The lower half of a tilting microphone head, 3,000 a year, carries everything else in it; sizes are from the middle of the pivot axis, x across, y to the rear, z up. Outside, 1.5 mm friction rings meet yoke arms at x ±36, with M5 pivot studs on the axis and 3 mm stop pins 6.5 mm above it, which share 880 N when the head is pushed, and the body must turn within a 57 mm radius. Above, it holds a 66 x 34 mm hoop of 2.5 mm strip by M4 screws at z 18.5, a ribbon motor by M4 screws at x ±16.5, z 4.8, and two grilles' feet, all shut off from dust below; underneath go a chassis on M3 screws at (±18, -10.5) and (-18, 9), z -10.5, a cover on M3 screws at (±27, ±14), a slider 10 x 6.5 mm with 6 mm travel in front at z -22.5, and a 4 mm cable in a 7 mm grommet behind at z -14.6.

So many seats in one piece call for a die casting. Zinc fills thin walls and takes tapped threads; paint covers it. The tool opens front to back, so the sides lean 1 degree from the middle, and slides form the hollows.

A deck 2.5 mm thick divides the inside. Above it a low rim holds the grilles' feet, and a bridge carries the motor's screws. One 5 mm hole passes the leads. Below it, posts take the chassis and four columns the cover.

The walls are 3 mm just below the deck, thinning to about 2 at the cover as the hollow's draft widens it, and 2.3 above. At the pivots they thicken to about 10 mm of thread for the studs. Pads stand 1.5 mm proud, with a small pilot to centre each ring. The pins sit in close 3.03 mm bores.

At 51 mm deep and 47 mm below the axis, the lower edge sweeps 53 mm. Cheeks rise to meet the hoop, recessed for its ends. Three ribs and a framed window give the front its period look.

The part in CadQuery (millimetres):

```python
"""Body."""

from math import radians, tan
import cadquery as cq

CLEAR = {2: 2.4, 3: 3.4, 4: 4.5}
YOKE_T = 2.5
PIN_D = 3
PIN_L = 12
PIN_THREAD = 3.6
PIN_RADIUS = 6.5
PIN_SEAT = 3.03
PIN_SUNK = 0.5
DISC_D = 20
DISC_T = 1.5
DISC_BORE = 7.6
HEAD_W, BODY_D, BODY_BOTTOM, RIM_Z, CHEEK_Z = 66, 51, -47, 6, 23.5
CORNER_R, EDGE_R, DRAFT = 4, 2, 1
RIB_PITCH, RIB_W, RIB_H = 10.5, 3, 1
SWITCH_Z, FRAME, FRAME_H, WINDOW = -22.5, (26, 14), 2, (19, 10)
PAD_H, PILOT_H, PILOT_PLAY = 1.5, 0.6, 0.2  # seat and pilot of the friction washer
GATE, GATE_Z = (4.5, 6), -15  # land for the gate, behind the right arm of the yoke
WALL, LEDGE, LEDGE_Z, DECK_T = 3, 0.7, 1, 2.5  # a deck shuts the motor off from the switch's room
EAR_X, EAR_W, BOSS_D, BRIDGE_W, BRIDGE_T, BRIDGE_Z = 25, 15, 11, 14, 2, 4.8
LEAD_Y, LEAD_HOLE = -12, 5  # way through the deck for the ribbon's leads
COLUMN_D, COLUMN_AT, COLUMN_TAP, POST_D = 6, (27, 14), 8, 7
GROMMET_HOLE, GROMMET_BOSS, CABLE_D = 7, (12, 1.2), 4
BAND_T = 2.5
BAND_D = 34
TOP_SCREW_X, SIDE_SCREW_Z = 16.5, 18.5
TONGUE_W = 10
TONGUE_PLAY = 0.2
COVER_T = 1.5
CHASSIS_T = 1.5
CHASSIS_Z = -10.5
CHASSIS_SCREWS = [(-18, -10.5), (18, -10.5), (18, 9)]
CLIP_T = 0.6
PAD_X = HEAD_W / 2 + PAD_H
STUD_X = PAD_X + PILOT_H
ARM_X = PAD_X + DISC_T
WASHER_X = ARM_X + YOKE_T
PIN_X = WASHER_X - PIN_SUNK - PIN_L
DECK_Z = LEDGE_Z - DECK_T
FLOOR_Z = BODY_BOTTOM + COVER_T
GROMMET_Y, GROMMET_Z = BODY_D / 2 + GROMMET_BOSS[1], CHASSIS_Z - CHASSIS_T - CLIP_T - CABLE_D / 2
SIDES = (-1, 1)
COLUMNS = [(i * COLUMN_AT[0], j * COLUMN_AT[1]) for i in SIDES for j in SIDES]
POSTS = [(-x, y) for x, y in CHASSIS_SCREWS]
BODY_TAPS = [(x, y, FLOOR_Z) for x, y in COLUMNS] + [(x, y, CHASSIS_Z) for x, y in POSTS]


def rounded_rect(width, height, radius):
    return cq.Sketch().rect(width, height).vertices().fillet(radius)


def both_sides(right):
    """The right side's solid, with its like on the left."""
    return right.union(right.rotate((0, 0, 0), (0, 0, 1), 180))


def body_plan(grow=0):
    """The body's outline from above: its sides are drafted from the middle."""
    x, y = HEAD_W / 2 + grow, BODY_D / 2 + grow
    narrow = x - y * tan(radians(DRAFT))
    points = [(x, 0), (narrow, y), (-narrow, y), (-x, 0), (-narrow, -y), (narrow, -y), (x, 0)]
    return cq.Sketch().polygon(points).vertices(">Y or <Y").fillet(CORNER_R + grow)


def body_room(way, length):
    """The hollow above (1) or below (-1) the deck."""
    wall = WALL - LEDGE if way > 0 else WALL
    draft = DRAFT * (0.5 if way > 0 else 1)
    room = (
        cq.Workplane("XY", origin=(0, 0, LEDGE_Z if way > 0 else DECK_Z))
        .placeSketch(rounded_rect(HEAD_W - 2 * wall, BODY_D - 2 * wall, 1.5))
        .extrude(way * length, taper=-draft)
    )
    if way > 0:
        ear = (
            cq.Workplane("XY", origin=(EAR_X + EAR_W / 2, 0, LEDGE_Z))
            .placeSketch(rounded_rect(EAR_W, EAR_W, 1))
            .extrude(length, taper=draft)
        )
        room = room.cut(both_sides(ear))
    return room


def deck_openings():
    """The hollow under the bridge, with the holes for the bracket's screws, and the hole for the leads."""
    openings = (
        cq.Workplane("XY", origin=(0, 0, DECK_Z))
        .placeSketch(rounded_rect(2 * EAR_X, BRIDGE_W - 2 * BRIDGE_T, 1))
        .extrude(BRIDGE_Z - BRIDGE_T - DECK_Z, taper=2)
    )
    for s in SIDES:
        openings = openings.union(
            cq.Solid.makeCone(
                CLEAR[4] / 2 + 0.1, CLEAR[4] / 2, BRIDGE_T, cq.Vector(s * TOP_SCREW_X, 0, BRIDGE_Z - BRIDGE_T)
            )
        )
    return openings.union(
        cq.Solid.makeCone(LEAD_HOLE / 2 + 0.1, LEAD_HOLE / 2, DECK_T, cq.Vector(0, LEAD_Y, DECK_Z))
    )


def body_casting():
    # Shell, with a cheek on each side that rises to the band
    body = (
        cq.Workplane("XY", origin=(0, 0, BODY_BOTTOM))
        .placeSketch(body_plan())
        .extrude(CHEEK_Z - BODY_BOTTOM)
    )
    beside_cheek = (
        cq.Workplane("YZ", origin=(-HEAD_W, 0, 0))
        .polyline([(BODY_D, RIM_Z), (BODY_D, CHEEK_Z), (BAND_D / 2, CHEEK_Z), (BAND_D / 2 + 0.5, RIM_Z)])
        .close()
        .extrude(2 * HEAD_W)
        .edges("|X")
        .edges(cq.selectors.NearestToPointSelector((0, BAND_D / 2 + 0.5, RIM_Z)))
        .fillet(EDGE_R)
    )
    body = body.cut(beside_cheek).cut(beside_cheek.mirror("XZ"))
    body = (
        body.edges()
        .filter(lambda e: RIM_Z - 0.1 <= e.Center().z <= CHEEK_Z - 1 and abs(e.Center().y) > BAND_D / 2)
        .filter(lambda e: abs(e.Center().x) > EAR_X or abs(e.Center().y) > BODY_D / 2 - 0.1)
        .fillet(EDGE_R)
    )
    body = body.edges("<Z").fillet(EDGE_R)

    # Three ribs
    rib = (
        cq.Workplane("XY", origin=(0, 0, -RIB_W / 2))
        .placeSketch(body_plan(RIB_H))
        .extrude(RIB_W)
        .faces("|Z")
        .edges()
        .fillet(RIB_W / 2 - 0.1)
    )
    for k in (-1, 0, 1):
        body = body.union(rib.translate((0, 0, SWITCH_Z + k * RIB_PITCH)))

    # Switch frame
    frame = (
        cq.Workplane("XZ", origin=(0, -BODY_D / 2, SWITCH_Z))
        .placeSketch(rounded_rect(*FRAME, 2.5))
        .extrude(FRAME_H, taper=10)
    )
    body = body.union(frame).faces("<Y").edges().fillet(0.8)
    window = (
        cq.Workplane("XZ", origin=(0, -BODY_D / 2 - FRAME_H, SWITCH_Z))
        .placeSketch(rounded_rect(*WINDOW, 1))
        .extrude(-FRAME_H - WALL - 1, taper=3)
    )
    body = body.cut(window).cut(body_room(1, CHEEK_Z)).cut(body_room(-1, BODY_D))

    # Bridge for the motor
    bridge = (
        cq.Workplane("XY", origin=(0, 0, LEDGE_Z))
        .rect(2 * EAR_X + 3, BRIDGE_W)
        .extrude(BRIDGE_Z - LEDGE_Z, taper=2)
    )
    body = body.union(bridge).cut(deck_openings())

    # Pivot pad, pilot and boss, and the recess for the band's tongue
    pad = cq.Workplane("YZ", origin=(PAD_X, 0, 0)).circle(DISC_D / 2 - 0.5).extrude(-PAD_H - 0.5, taper=-10)
    pilot = cq.Workplane("YZ", origin=(PAD_X, 0, 0)).circle((DISC_BORE - PILOT_PLAY) / 2).extrude(PILOT_H)
    boss = (
        cq.Workplane("YZ", origin=(EAR_X, 0, 0))
        .moveTo(-BOSS_D / 2, LEDGE_Z)
        .lineTo(-BOSS_D / 2, 0)
        .threePointArc((0, -BOSS_D / 2), (BOSS_D / 2, 0))
        .lineTo(BOSS_D / 2, LEDGE_Z)
        .close()
        .extrude(HEAD_W / 2 - EAR_X - 1)
    )
    body = body.union(both_sides(pad.union(pilot))).union(both_sides(boss))
    recess = (
        cq.Workplane("YZ", origin=(HEAD_W / 2 - BAND_T, 0, SIDE_SCREW_Z + TONGUE_W / 2))
        .slot2D(2 * TONGUE_W + 2 * TONGUE_PLAY, TONGUE_W + 2 * TONGUE_PLAY, 90)
        .extrude(BAND_T)
    )
    body = body.cut(both_sides(recess))
    gate = cq.Workplane("YZ", origin=(STUD_X, 0, GATE_Z)).rect(*GATE).extrude(-PILOT_H - PAD_H - 0.5)
    body = body.union(gate)

    # Posts for the chassis, columns for the cover, and the boss and hole for the cable
    posts = (
        cq.Workplane("XY", origin=(0, 0, CHASSIS_Z))
        .pushPoints(POSTS)
        .circle(POST_D / 2)
        .extrude(DECK_Z - CHASSIS_Z, taper=-DRAFT)
    )
    body = body.union(posts)
    column = (
        cq.Workplane("XY", origin=(HEAD_W / 2, 0, FLOOR_Z))
        .slot2D(HEAD_W - 2 * COLUMN_AT[0] + COLUMN_D, COLUMN_D)
        .extrude(DECK_Z - FLOOR_Z, taper=-DRAFT / 2)
        .cut(cq.Workplane("YZ", origin=(HEAD_W / 2 - 1.5, 0, 0)).rect(2 * BODY_D, 2 * BODY_D).extrude(HEAD_W))
    )
    for s in SIDES:
        body = body.union(both_sides(column.translate((0, s * COLUMN_AT[1], 0))))
    rear = (0, GROMMET_Y, GROMMET_Z)
    grommet_boss = cq.Workplane("XZ", origin=rear).circle(GROMMET_BOSS[0] / 2).extrude(GROMMET_BOSS[1], taper=-10)
    grommet_hole = (
        cq.Workplane("XZ", origin=rear)
        .circle(GROMMET_HOLE / 2 + 0.15)
        .extrude(WALL + GROMMET_BOSS[1], taper=2)
    )
    return body.union(grommet_boss).cut(grommet_hole)


body = body_casting()
for z, d, end in ((0, 5, EAR_X - 1), (SIDE_SCREW_Z, 4, EAR_X - 1), (PIN_RADIUS, PIN_D, EAR_X - 1), (PIN_RADIUS, PIN_SEAT, PIN_X + PIN_THREAD)):
    body = body.cut(both_sides(cq.Workplane("YZ", origin=(end, 0, z)).circle(d / 2).extrude(STUD_X - end)))
for tap in BODY_TAPS:
    body = body.cut(cq.Workplane("XY", origin=tap).circle(1.5).extrude(COLUMN_TAP))

result = body
```
